This part closes round a ripe tomato, 45 to 65 mm across, and holds it without bruising while a robot twists and pulls with up to 30 N. It sits on a gripper's round nose, 85 mm across and 10 mm long, which ends in a barb of 88 mm, 1.5 mm long. The nose is hollow, 66 mm across, so that the rod's head and this part's floor can draw back into it. A push rod with a head 60 mm across works along the axis; its front is 22.5 mm ahead of the nose's root when the gripper is open, and it moves 22 mm back and 18 mm forward with 120 N, at most 380 N. Into the head plugs the 10 mm stud of an aluminium insert, held by one M4 set screw from the side. The insert has a disc 48 mm across and 2 mm thick, 1.5 mm ahead of the head on a 20 mm boss and pierced by six 8 mm holes, which this part must hold. It must be replaceable by hand. Five a year, plus spares.

One pull on a rod has to become a grip from all sides, so the cup is a bowl hung inside four fingers. The fingers rise from a collar and join the bowl only near its rim. When the rod draws the floor back, the rim and the fingertips fold inward; when it pushes forward, they spread.

Silicone is soft on fruit and stretches without tearing. It is pressed in a mould over the primed insert and also fills the disc's six holes. At 380 N the disc bears on the floor with about 0.3 MPa.

The bowl has a 3 mm wall and opens to 74 mm, which takes a 65 mm fruit with room for aiming errors. Its rim is scalloped between the fingers, so it folds without creasing. The fingers taper from 28 mm wide to 19 near the tip.

The collar is bored 84 mm, so it grips the nose and snaps over the barb by hand. The insert comes away with the cup, once its set screw is loosened with a key between two fingers. The fingers' inner faces lean by 3°, since the mould's halves shut on each other there.

The model, in build123d:

```python
"""Soft cup."""

import math
from collections import namedtuple
from itertools import groupby
from build123d import *

spigot_play = 0.05
gripper_length = 84
gripper_floor = 6
nose_length = 10
barb_d, barb_t, barb_ramp = 88, 1.5, 2.5  # keeps the cup on the nose
grip_motor_length = 15
rod_length = 51.5
rod_head_t = 8
grip_in = 22
nut_flange = 3
nut_z = gripper_floor + grip_motor_length + 1 + grip_in
cup_d, cup_bore, bowl_d, cup_wall, cup_floor_t, cup_floor_d, cup_valley, cup_length = 102, 84, 80, 3, 5.5, 62, 36, 68
cup_floor = nut_z + nut_flange + rod_length + rod_head_t - gripper_length
finger_root, finger_tip, finger_t = 28, 19, 12
stud_d, stud_length, stud_neck_d, stud_neck = 10, 8.5, 7, 4.4
anchor_d, anchor_t, anchor_rise, anchor_boss_d, anchor_circle, anchor_hole = 48, 2, 1.5, 20, 34, 8  # the insert's disc in the cup's floor
pitch_of = {3: 0.5, 4: 0.7, 5: 0.8, 6: 1, 8: 1.25, 10: 1.5, 12: 1.5, 20: 1.5}
down = (0, 0, -1)
Bore = namedtuple("Bore", "at along d depth kind sink pitch", defaults=("plain", 0, 0))


def polar(r, angle, z=0):
    return (r * math.cos(math.radians(angle)), r * math.sin(math.radians(angle)), z)


def spaced(count):
    """Even angles that straddle the x axis."""
    return [(k + 0.5) * 360 / count for k in range(count)]


def bolt_circle(circle, angles, z, along, *size):
    return [Bore(polar(circle / 2, a, z), along, *size) for a in angles]


def mouth(hole, below=0):
    """Where a screw's head bears at this hole, its shank pointing in."""
    return Location(Plane(Vector(hole.at) + Vector(hole.along) * below, z_dir=-Vector(hole.along)))


def drilled_depth(hole):
    """To where the drill's full diameter goes."""
    return hole.depth + {"blind": 2.5 * (hole.pitch or pitch_of.get(hole.d, 0)), "dowel": 0.6}.get(hole.kind, 0)


def drill_size(hole):
    if hole.kind in ("tapped", "blind"):
        return round(hole.d - (hole.pitch or pitch_of[hole.d]) + 0.001, 1)
    return round(hole.d - 0.2, 1) if hole.kind in ("reamed", "dowel") else hole.d


def drill(holes):
    """Cuts the holes in the part that is being built."""
    hanging = (Align.CENTER, Align.CENTER, Align.MAX)
    for _, same in groupby(holes, key=lambda h: h[2:]):
        same = list(same)
        h, core = same[0], drill_size(same[0]) / 2
        lead = 0 if h.kind == "seat" else 0.2
        with Locations(*[mouth(k, -lead) for k in same]):
            Cylinder(h.d / 2, h.depth + lead, align=hanging, mode=Mode.SUBTRACT)
            if h.sink:
                Cone(h.d / 2 - lead, h.sink / 2 + lead, (h.sink - h.d) / 2 + 2 * lead, align=hanging, mode=Mode.SUBTRACT)
            if h.kind in ("blind", "dowel"):
                Cylinder(core, drilled_depth(h) + lead, align=hanging, mode=Mode.SUBTRACT)
                with Locations((0, 0, -drilled_depth(h) - lead)):
                    Cone(0.1, core, 0.6 * (core - 0.1), align=hanging, mode=Mode.SUBTRACT)


def outline(points, plane=Plane.XY):
    """A face through the points; a third number rounds that corner."""
    with BuildSketch(plane) as sketch:
        with BuildLine():
            Polyline(*[p[:2] for p in points], close=True)
        make_face()
        for x, y, radius in (p for p in points if len(p) == 3):
            fillet(sketch.vertices().sort_by_distance((x, y, 0))[0], radius)
    return sketch.sketch


def broken(points):
    """The points with each corner that is marked (r, z, "c", size) chamfered."""
    out = []
    for before, p, after in zip(points[-1:] + points[:-1], points, points[1:] + points[:1]):
        if len(p) == 4:
            out += [(Vector(p[:2]) + (Vector(q[:2]) - Vector(p[:2])).normalized() * p[3]) for q in (before, after)]
            out[-2:] = [(v.X, v.Y) for v in out[-2:]]
        else:
            out.append(p)
    return out


def edge(r, z, size=0.5):
    return (r, z, "c", size)


def turn(profile, mode=Mode.ADD):
    """Revolves a half section of (radius, z) about Z."""
    revolve(outline(broken(profile), Plane.XZ), Axis.Z, mode=mode)


def ring(outside, inside, z0, z1, size=0.3):
    return [edge(inside / 2, z0, size), edge(outside / 2, z0, size), edge(outside / 2, z1, size), edge(inside / 2, z1, size)]


def make_ring(outside, inside, z0, z1, size=0.3):
    with BuildPart() as part:
        turn(ring(outside, inside, z0, z1, size))
    return part.part


bowl_r, bowl_z, bowl_rim = bowl_d / 2, cup_length - 16, cup_length - 4
cup_bowl = [(0, cup_floor), (cup_floor_d / 2 + 1, cup_floor, 5), (bowl_r, bowl_z)]
cup_room = [(0, 0), (cup_bore / 2, 0), (cup_bore / 2, nose_length), (barb_d / 2 + 0.1, nose_length), (barb_d / 2, nose_length + barb_t), (cup_bore / 2, nose_length + barb_t + barb_ramp), *cup_bowl[::-1]]
stud_r, neck_top, anchor_z = (stud_d - spigot_play) / 2, cup_floor - (rod_head_t - stud_neck) / 2, cup_floor + anchor_rise
insert_profile = [(0, cup_floor - stud_length), edge(stud_r, cup_floor - stud_length), (stud_r, cup_floor), (anchor_boss_d / 2, cup_floor), (anchor_boss_d / 2, anchor_z),
                  (anchor_d / 2, anchor_z), (anchor_d / 2, anchor_z + anchor_t), (0, anchor_z + anchor_t)]
anchor_holes = bolt_circle(anchor_circle, spaced(6), anchor_z + anchor_t, down, anchor_hole, anchor_t)


def make_cup_insert():  # primed and moulded into the cup's floor, which also runs through its holes
    with BuildPart() as insert:
        turn(insert_profile)
        add(make_ring(stud_d + 1, stud_neck_d, neck_top - stud_neck, neck_top, 0.01), mode=Mode.SUBTRACT)
        drill(anchor_holes)
    return insert.part


inside = bowl_r - cup_wall
with BuildPart() as bowl:
    turn([*cup_bowl, (bowl_r - 0.2, bowl_rim), (inside + 0.2, bowl_rim), (inside, bowl_z + 0.5, 17), (cup_floor_d / 2 - 1, cup_floor + cup_floor_t, 5), (0, cup_floor + cup_floor_t)])
    for angle in (45, 135):
        scallop = outline([(-27, cup_length), (0, cup_valley, 20), (27, cup_length)], Plane((0, 0, 0), x_dir=polar(1, angle + 90), z_dir=polar(1, angle)))
        extrude(scallop, cup_d, both=True, mode=Mode.SUBTRACT)
middle = cup_d / 2 - 0.5 - finger_t / 2
with BuildPart() as finger:
    for z, width, thick in ((2, finger_root, finger_t), (cup_length - 6, finger_tip, finger_t), (cup_length - 2, finger_tip - 2, finger_t - 2), (cup_length, finger_tip - 7, finger_t - 6)):
        with BuildSketch(Plane((middle, 0, z))):
            SlotOverall(width, thick, rotation=90)
    loft(ruled=True)
    with Locations(*[Plane((cup_d / 2 - 0.2, 0, cup_length - z), z_dir=(0, 1, 0)) for z in (18, 27)]):
        Cylinder(0.9, finger_root, mode=Mode.SUBTRACT)
with BuildPart() as cup:
    turn([(cup_bore / 2 - 2, 0), (cup_d / 2 + 0.2, 0), (cup_d / 2, nose_length, 3), (cup_bore / 2 - 2, nose_length)])
    with PolarLocations(0, 4):
        add(finger.part)
    add(bowl.part)
    turn(cup_room, Mode.SUBTRACT)
    add(make_cup_insert(), mode=Mode.SUBTRACT)

result = cup.part
```
